Close the rear end of a towing AGV and hold two ballast blocks on the inside. The side walls' inner faces are 354 mm apart. They end 1,410 mm from the vehicle's front, and their lower rear corners are rounded up to 45 mm above the floor. A tail plate with its underside at 242 mm covers the top. Each block weighs 6 kg, is 30 mm thick and has two M8 threads 120 mm apart; the blocks' middles lie 86 mm either side of the centre line, 163 mm above the floor. Nothing may stand out past the walls' ends. The vehicle runs indoors over steps of 5 mm. We build 300 a year.

Each block pulls with 59 N about 16 mm from the panel's middle, roughly 1 N m, so 3 mm S235 sheet is enough once its edges are welded. It is a laser-cut rectangle with no bends, 354 × 197 mm.

Its lower edge is at 45 mm, where the walls' rounded corners end, so both side edges lie on full wall. The upper edge meets the tail plate.

Four 9 mm holes at x ±26 and ±146 take the M8 screws from outside, which leaves the blocks removable. The panel's outer face is set 5 mm in from the walls' ends. An M8 button head is 4.4 mm high and stays inside that recess.

The model, in CadQuery:

```python
"""Tail panel. y runs up from its lower edge, 45 mm above the floor; z = 0 is its outer face."""

import cadquery as cq

WALL = 3
HEAVY = 8
WIDTH = 360
HALF = WIDTH / 2
INNER = HALF - WALL
TAIL_Z = 250
TAIL_PANEL_Z = 45
WEIGHT_AT = (86, 163)
WEIGHT_PITCH = 120


def both(points):
    return [(s * x, y) for s in (-1, 1) for x, y in points]


def behind(y0, points):
    """The points as seen from an origin at y0."""
    return [(x, y - y0) for x, y in points]


CLEAR = {3: 3.4, 4: 4.5, 5: 5.5, 6: 6.6, 8: 9}
WEIGHT_SCREWS = both([(WEIGHT_AT[0] + s * WEIGHT_PITCH / 2, WEIGHT_AT[1]) for s in (-1, 1)])


panel = (
    cq.Workplane("XY")
    .box(2 * INNER, TAIL_Z - HEAVY - TAIL_PANEL_Z, WALL, centered=(True, False, False))
    .faces(">Z")
    .workplane(origin=(0, 0, 0))
    .pushPoints(behind(TAIL_PANEL_Z, WEIGHT_SCREWS))
    .hole(CLEAR[8])
)

result = panel
```
